We need a support that holds up the walk-on covers of a robot's floor track. It stands on a steel cross member and is welded in with the rest of the bed.

Datum: the middle of the cross member's top. The member is 80 mm wide along the track with 12 mm corner radii, and 270 mm long between the beams. Two flat bars, each 12 mm wide, run along the track with their middles 102 mm either side of the datum. Their undersides lie 95 mm above it. A fitter may put 1.5 kN on one bar right at the support.

Some cross members have an M5 earth screw at the datum, which must stay reachable with a driver from above. Chips and coolant mist get in. 960 a year.

The two bars must be carried 95 mm up, with the middle open below for the earth screw. One strip bent to an upturned U does that with two bends and no joint of its own. It is laser-cut from 5 mm S235, which welds readily to the bed.

- It is 50 mm long along the track. The member's flat top is 80 − 2 × 12 = 56 mm, so both feet stand on the flat.
- It is 240 mm wide outside, so each leg stands only 15.5 mm outside a bar's middle. With 1.5 kN on one bar the top sees about 22 N m. On 50 × 5 mm that is 104 MPa, well under 235.
- The flat of the top ends 108.75 mm from the middle, just past the bar's outer face at 108, so the bar doesn't sit on the bend.
- A 20 mm hole in the middle lets the M5 screw's head and a driver through.

CAD program (CadQuery, mm):

```python
"""Cover bridge. Origin: on the floor, 235 below the middle of the cross member's top; y runs along the track."""

import cadquery as cq

BED_Z = 65
BEAM_H = 200
CROSS_H = 140
CROSS_TOP = BED_Z + (BEAM_H + CROSS_H) / 2
COVER_Z = 360
BRIDGE_W, BRIDGE_LENGTH, BRIDGE_T = 240, 50, 5
BEARER_H = 30
BRIDGE_TOP = COVER_Z - BEARER_H


def bend_radius(t):
    return t if t < 4 else 1.25 * t


def make_cover_bridge():
    height = BRIDGE_TOP - CROSS_TOP
    inside = (
        cq.Workplane("XY", origin=(0, 0, CROSS_TOP))
        .box(BRIDGE_W - 2 * BRIDGE_T, BRIDGE_LENGTH, height - BRIDGE_T, centered=(True, True, False))
        .edges("|Y and >Z")
        .fillet(bend_radius(BRIDGE_T))
    )
    return (
        cq.Workplane("XY", origin=(0, 0, CROSS_TOP))
        .box(BRIDGE_W, BRIDGE_LENGTH, height, centered=(True, True, False))
        .edges("|Y and >Z")
        .fillet(bend_radius(BRIDGE_T) + BRIDGE_T)
        .cut(inside)
        .faces(">Z")
        .workplane(origin=(0, 0, BRIDGE_TOP))
        .hole(20, BRIDGE_T)  # the driver's way to the earth screw
    )


result = make_cover_bridge()
```
